A robot's 0.85 kg battery pack, 148 × 73 × 38 mm, stands in a 150 × 75 mm opening in the chassis floor and has to come out downward for service. The part closes this opening from below and carries the pack, which foam presses down from above. Taking the opening's centre as datum, with forward positive, the floor's underside offers four M4 threads, 45 mm to each side, at 45 forward and 44 back; drops off door sills may triple the pack's weight, nothing should hang more than 10 mm below the floor, and 100 are wanted a year.

A flat plate does the whole job, so there is nothing to gain from a formed tray. I cut it by laser from 2 mm 5052 aluminium, without a bend.

It measures 156 × 101 mm with 6 mm corners. It overlaps the opening by 3 mm at the sides and by about 13 mm at front and back, where the four screws go through 4.5 mm holes. The pack stands directly on the plate, level with the chassis's underside.

Three times the pack's weight is 25 N. On the 89 mm between the screw rows, that bends the plate with 25 × 89 / 4 = 556 N mm; a section 156 wide and 2 thick sees about 5 MPa, which leaves ample room for the foam's push. Thinner sheet would hold too, but would bow more under that push. With button-head screws the hatch hangs only 4.2 mm below the floor.

The part in build123d (millimetres):

```python
"""Battery hatch. Forward is -y, and the opening's centre lies at x = 0, y = -65; the face at z = 2 meets the floor."""

from build123d import *

SHEET = 2
CLEAR = {2: 2.4, 3: 3.4, 4: 4.5, 5: 5.5}
BATTERY = (148, 73, 38)
HATCH_X, HATCH_FRONT, HATCH_REAR = 45, -110, -21  # the screws of the hatch that the battery stands on
SIDES = (1, -1)
HATCH_SCREWS = [(side * HATCH_X, y) for y in (HATCH_FRONT, HATCH_REAR) for side in SIDES]

front, back = HATCH_FRONT - 6, HATCH_REAR + 6
with BuildPart() as hatch:
    with BuildSketch():
        with Locations((0, (front + back) / 2)):
            RectangleRounded(BATTERY[0] + 8, back - front, 6)
        with Locations(*HATCH_SCREWS):
            Circle(CLEAR[4] / 2, mode=Mode.SUBTRACT)
    extrude(amount=SHEET)

result = hatch.part
```
